- The half of an infrared sensor's housing that lies against a toy robot's hand. The whole sensor should weigh about 10 g.
- Datum: joint with the outer half at z 0, middle of the housing; the sensor looks toward -x. The hand's bracket is at z -6.
- Two 4 mm pins come from the bracket at x ±6, y 12 and run on through the outer half. More such holes on the 6 mm grid are welcome.
- Circuit board: x -9.4 to 13.7, y ±8.7, underside at z -2.4. Solder tails reach 2.4 below it near x 8.65, y ±2.
- Its socket, 7.9 wide, opens at x 15 and stands on the board's top at z -1.4.
- A black front plate, 25.8 wide and 8.3 high, fills the -x side across the joint.
- The outer half brings four 1.7 mm tapping screws at x ±11, y ±11.2, with tips at z -4.2.
- 60,000 a year, indoors.

With 6 mm between joint and bracket, the board's tails decide the depth. The floor lies at z -4.65, 1.3 mm thick, with a shallow hollow to z -5 under the tails. Four 2 mm posts carry the board at z -2.4, and the outer half keeps it down, so it needs no screws of its own. As drawn, though, nothing in the housing stops the board toward -x: the room runs on 4.5 mm past its front edge, and a plug pushed into the socket thrusts on the soldered legs of the infrared diodes behind the front plate. Before the part is made, it needs two ribs in front of the board, from x -10.5 to -9.5, each running from a side wall in to y ±7 and from the floor up to z -1.4.

The housing is 30 x 28.8 mm. Each long side has three stepped 4 mm holes, in bosses that stand 0.7 mm proud because the 5 mm steps would break through the side. Two take the hand's pins, the others are spare. Between them and the corners are 1.35 mm pilot holes for the tapping screws, 4.85 mm deep, so the tips have 0.65 mm to spare.

The front is open for the black plate and the rear notched for the socket. Both openings reach the joint, so two ABS mould halves form them by shutting off against each other.

The part in CadQuery (millimetres):

```python
"""Sensor inner."""

import cadquery as cq

GRID = 6
EASE = 0.05  # each face lies this far inside its grid plane
HOLE, STEP, STEP_DEEP, STEP_SLOPE = 4, 5, 0.8, 0.2  # pin hole with a step at each end
SEAT = EASE + STEP_DEEP  # from the grid plane to a step's floor
DRAFT, ROUND_DRAFT = 0.5, 1  # deep walls lean by half a degree, round ones by one
TONGUE = 0.5
SOCKET_WIDE = 7.9
SOCKET_PITCH = 2
SOCKET_SUNK = 0.1
TAIL_SETBACK = 6.25
SENSOR = 30
SENSOR_HIGH = 28.8
FACE = (12.9, 4.15)
SENSOR_SCREWS = [(x, y) for x in (-11, 11) for y in (-11.2, 11.2)]
MODULE_BOARD_Z, MODULE_BOARD, MODULE_FLOOR, TAIL_FLOOR = -2.4, 1, 4.65, -5


def rect(wide, high, r):
    return cq.Sketch().rect(wide, high).vertices().fillet(r)


def pin_hole(long=GRID):
    """The kit's pin hole, from a grid plane at z = 0."""
    near = [(0, 0), (STEP / 2, 0), (STEP / 2, SEAT - STEP_SLOPE), (HOLE / 2, SEAT)]
    far = [(r, long - z) for r, z in near[::-1]]
    return cq.Workplane("XZ").polyline(near + far).close().revolve(360, (0, 0), (0, 1))


SMALL_PILOT = 1.35
SENSOR_HOLES = [(x, y) for x in (-GRID, 0, GRID) for y in (-2 * GRID, 2 * GRID)]
SENSOR_ROOM = (SENSOR / 2 - 1.1, 8.9)

shell = (
    cq.Workplane("XY")
    .placeSketch(rect(SENSOR, SENSOR_HIGH, 2.5))
    .extrude(-(GRID - EASE), taper=DRAFT)
    .faces("<Z")
    .edges()
    .fillet(0.8)
)

boss = cq.Workplane("XY").circle((GRID + 0.15) / 2).extrude(-(GRID - EASE), taper=ROUND_DRAFT)
for x, y in SENSOR_HOLES:
    shell = shell.union(boss.translate((x, y, 0)))

room = (
    cq.Workplane("XY")
    .placeSketch(rect(2 * SENSOR_ROOM[0], 2 * SENSOR_ROOM[1], 0.3))
    .extrude(-MODULE_FLOOR, taper=DRAFT)
)
window = (
    cq.Workplane("YZ", origin=(-SENSOR / 2, 0, 0))
    .placeSketch(rect(2 * (FACE[0] + 0.1), 2 * (FACE[1] + EASE), 1.8))
    .extrude(SENSOR / 2 - SENSOR_ROOM[0] + 0.1)
)
shell = shell.cut(room).cut(window)

hole = pin_hole()
for x, y in SENSOR_HOLES:
    shell = shell.cut(hole.translate((x, y, -GRID)))

# Half of the window for a socket that stands on a module's board, with a hollow for its tails
reach = MODULE_BOARD_Z + MODULE_BOARD - 0.1
notch = (
    cq.Workplane("XY", origin=(SENSOR / 2, 0, reach))
    .rect(4, SOCKET_WIDE + 0.2)
    .extrude(TONGUE + 0.1 - reach)
)
tails = (
    cq.Workplane("XY", origin=(SENSOR / 2 - SOCKET_SUNK - TAIL_SETBACK, 0, TAIL_FLOOR))
    .placeSketch(rect(2, 2 * (SOCKET_PITCH + 1), 0.5))
    .extrude(-MODULE_FLOOR - TAIL_FLOOR)
)
shell = shell.cut(notch).cut(tails)

# Posts that hold a module's board from below
posts = (
    cq.Workplane("XY", origin=(0, 0, -MODULE_FLOOR))
    .pushPoints([(x, y) for x in (-4.5, 11) for y in (-6.8, 6.8)])
    .circle(1)
    .extrude(MODULE_BOARD_Z + MODULE_FLOOR)
)
shell = shell.union(posts)

pilots = (
    cq.Workplane("XY")
    .pushPoints(SENSOR_SCREWS)
    .circle(SMALL_PILOT / 2)
    .extrude(-MODULE_FLOOR - 0.2)
)
result = shell.cut(pilots)
```
